Heights are measured down from the floor of the cup in a relief valve's stem, with the valve open. The stem moves 5 mm down to shut.

- Job: holds the sealing disc in the cup and guides the stem's lower end.
- Stem: M5 × 0.8 hole in the cup's floor, tapped 8.5 mm deep.
- Disc: soft, 17 mm across, 3 mm thick, hole 6.3 mm; to be nipped by 0.3 mm.
- Seat: bore 14.2 mm, lip 7.7 mm down. It must pass 19 L/min with as little loss as possible when open.
- Bridge below the seat: 20 to 26 mm down, hole 4.2 mm with a countersink 7 mm wide and 1.4 mm deep. The cup is lowered in blind, from above.
- Load: at shell test 24 bar can get behind the disc and push on the head with 344 N.
- Wet, then dry for months; 20,000 a year.

One turned part can be both screw and guide. C360 brass does not rust between wet and dry spells and cuts fast from 11.1 mm hexagon bar, which gives the spanner flats for nothing. The head's corners are turned down to 12.1 mm across and pass the 14.2 mm seat.

A 6.5 mm shoulder lands on the cup's floor and sets the head 2.7 mm below it, so the 3 mm disc is nipped by 0.3 mm however hard the pin is tightened. The M5 thread has a relief of 3.9 mm at the shoulder; there 344 N gives 344/11.9 = 29 MPa.

Below its flats the head tapers to a 3.8 mm shank. With the valve open only this shank stands in the seat, and 147 mm² stays free for the water. It has 0.2 mm all round in the bridge. The pin ends 25.5 mm down, so it is in its hole even at the top of the stroke. A long point, down to 1.2 mm, finds the countersink when the stem is lowered blind.

The model, in FreeCAD:

```python
"""Guide pin, with the valve open. z points up, and the cup's floor is at z = -10."""

import math

import FreeCAD as App
import Part
from FreeCAD import Vector

DISC_BITE = 0.3
STROKE = 5
RELIEF_LIP = -17.7
RELIEF_DISC_HOLE = 6.5
RELIEF_DISC_T = 3
PIN_THREAD = 5
PIN_THREAD_L = 7
THREAD_RELIEF = 1.5
PIN_D = 3.8
PIN_POINT = 1.2
PIN_POINT_L = 2.5
PIN_AF = 11.112
PIN_HEX_T = 1.5
PIN_END = -35.5
RELIEF_FACE = RELIEF_LIP - DISC_BITE + STROKE
CUP_FLOOR = RELIEF_FACE + RELIEF_DISC_T


def section(*points):
    """Half the section of a round piece about z, from (diameter, z) points."""
    corners = [Vector(0, d / 2, z) for d, z in points]
    return Part.Face(Part.makePolygon(corners + corners[:1]))


def flats(across, sides=6):
    """A long prism of spanner flats about z, with a corner toward +x."""
    radius = across / 2 / math.cos(math.pi / sides)
    angles = [2 * math.pi * i / sides for i in range(sides)]
    corners = [Vector(radius * math.cos(a), radius * math.sin(a), -60) for a in angles]
    return Part.Face(Part.makePolygon(corners + corners[:1])).extrude(Vector(0, 0, 120))


face, top = RELIEF_FACE + DISC_BITE, CUP_FLOOR + PIN_THREAD_L
guide = (
    section(
        (0, PIN_END),
        (PIN_POINT, PIN_END),
        (PIN_D, PIN_END + PIN_POINT_L),
        (PIN_D, face - 2 * PIN_HEX_T),
        (PIN_AF + 1, face - PIN_HEX_T),
        (PIN_AF + 1, face),
        (RELIEF_DISC_HOLE, face),
        (RELIEF_DISC_HOLE, CUP_FLOOR),
        (PIN_THREAD - 1.1, CUP_FLOOR),
        (PIN_THREAD - 1.1, CUP_FLOOR + THREAD_RELIEF),
        (PIN_THREAD, CUP_FLOOR + THREAD_RELIEF),
        (PIN_THREAD, top - 0.5),
        (PIN_THREAD - 1, top),
        (0, top),
    )
    .revolve(Vector(0, 0, 0), Vector(0, 0, 1), 360)
    .common(flats(PIN_AF))
)

result = guide
Part.show(result)
```
